Fitted to a small DC motor, the worm is the first reduction of a pan-tilt joint and must keep the joint from running back when power is off. The motor's 2 mm shaft stands 10.5 mm out of its front face, with its last 7 mm knurled to 2.04 mm. From that face, a 30-tooth brass wheel of module 0.4 has its centre at 9.0 mm, 8.52 mm to the side of the shaft's axis; the housing wall ends at 1.9 mm, another gear's teeth begin at 11.1 mm, and a wheel passes 3.66 mm above the axis. The motor gives 13 mN m stalled and 3,600 rpm free, in grease, and 3,000 worms are needed a year.

Self-locking sets the thread: a single start of module 0.4 on a 5 mm pitch diameter has a lead angle of atan(0.4 / 5) = 4.6 degrees. Two starts would make it 9.1 degrees, which greased steel on brass may not hold. A 4 mm pitch diameter would give 5.7 degrees and leave only 0.5 mm of wall over the shaft; here the wall under the thread is 1 mm.

The outside is 5.8 mm, so the wheel above clears it by 0.76 mm. The worm is 8.5 mm long and reaches only 1.8 mm past the wheel's centre, which keeps its end 0.3 mm from the next gear's teeth. The long end lies toward the motor and takes in the whole knurl.

It is turned from 42CrMo4 bar, with the thread cut on the lathe. The 2 mm bore is reamed and chamfered at the motor end, and pressed over the knurl.

CAD program (CadQuery, mm):

```python
"""Worm. Right-handed; z = 0 is where the wheel meets it, with a groove on +x; the motor lies at +z."""

import math
import cadquery as cq

MOTOR_SHAFT = 2
EDGE = 0.3
PRESSURE_ANGLE = 20
WORM_BACKLASH = 0.02
WORM_MODULE = 0.4
WORM_D = 5
WORM_L = 8.5
WORM_END = 1.8
WORM_LEAD = math.pi * WORM_MODULE
WORM_GROOVE = WORM_LEAD / 2 + WORM_BACKLASH - 2.5 * WORM_MODULE * math.tan(math.radians(PRESSURE_ANGLE))  # its width at the root

root, over = WORM_D / 2 - 1.25 * WORM_MODULE, WORM_D / 2 + 1.25 * WORM_MODULE
mouth = WORM_GROOVE + 2 * (over - root) * math.tan(math.radians(PRESSURE_ANGLE))
groove = (
    cq.Workplane("XZ")
    .polyline([(root, -WORM_GROOVE / 2), (over, -mouth / 2), (over, mouth / 2), (root, WORM_GROOVE / 2)])
    .close()
    .sweep(cq.Wire.makeHelix(WORM_LEAD, WORM_LEAD, WORM_D / 2), isFrenet=True)
)
worm = (
    cq.Workplane("XY", origin=(0, 0, -WORM_END))
    .circle(WORM_D / 2 + WORM_MODULE)
    .extrude(WORM_L)
    .rotate((0, 0, 0), (0, 0, 1), 90)
)
for k in range(math.floor(-WORM_END / WORM_LEAD) - 1, math.ceil((WORM_L - WORM_END) / WORM_LEAD) + 1):
    worm = worm.cut(groove.translate((0, 0, k * WORM_LEAD)))

result = (
    worm.faces(">Z")
    .workplane(origin=(0, 0, WORM_L - WORM_END))
    .cskHole(MOTOR_SHAFT, MOTOR_SHAFT + 2 * EDGE, 90)
)
```
